Joint between a figure's foot and its leg, both steel tubes. The leg's tube is reamed to 21.5 mm for the last 31 mm of its length. The foot's tube is 16 mm outside and ends level with the inner end of your part, which holds it.

Every foot stands at its own angle round the leg's axis. That angle is set in a fixture when foot and leg are joined, so the joint may not dictate it. No screw heads or lumps may stand outside the leg's tube, since a soft skin covers it.

A visitor's push of 200 N on the toes bends the joint with 45 N m, or twists it with 38 N m. 120 a year, six to a figure.

A free angle and a smooth outside rule out keys and cross bolts, so the foot is glued in. The part is a plain round sleeve that fills the gap between the two tubes.

Outside it measures 21.3 mm, which leaves 0.1 mm all round for epoxy. Its bore of 16.25 mm slips over the foot's tube for welding, and the wall comes to 2.5 mm.

Length is the free size, and 30 mm uses the reamed depth. The glued area is then π × 21.3 × 30 = 2,007 mm². The twist pulls on it with 38 N m / 10.65 mm = 3.6 kN, or 1.8 MPa, low for epoxy. Bending is carried by steel pressing on steel through the thin film.

It is turned from S235 bar, drilled and parted off. Outer edges have 0.5 mm chamfers, so that the sleeve enters without scraping off the glue.

CAD program (CadQuery, mm):

```python
"""Foot plug. Takes the foot's tube, and goes into the end of the leg's."""

import cadquery as cq

FOOT_CORE = 16
PLUG_L = 30
PLUG_BORE, GLUE_PLAY = 21.5, 0.2  # reamed in the end of a leg's tube
PLUG_D = PLUG_BORE - GLUE_PLAY
CHAMFER = 0.5

plug = (
    cq.Workplane("XY")
    .circle(PLUG_D / 2)
    .extrude(PLUG_L)
    .edges("%CIRCLE")
    .chamfer(CHAMFER)
    .faces(">Z")
    .workplane()
    .hole(FOOT_CORE + 0.25)
)

result = plug
```
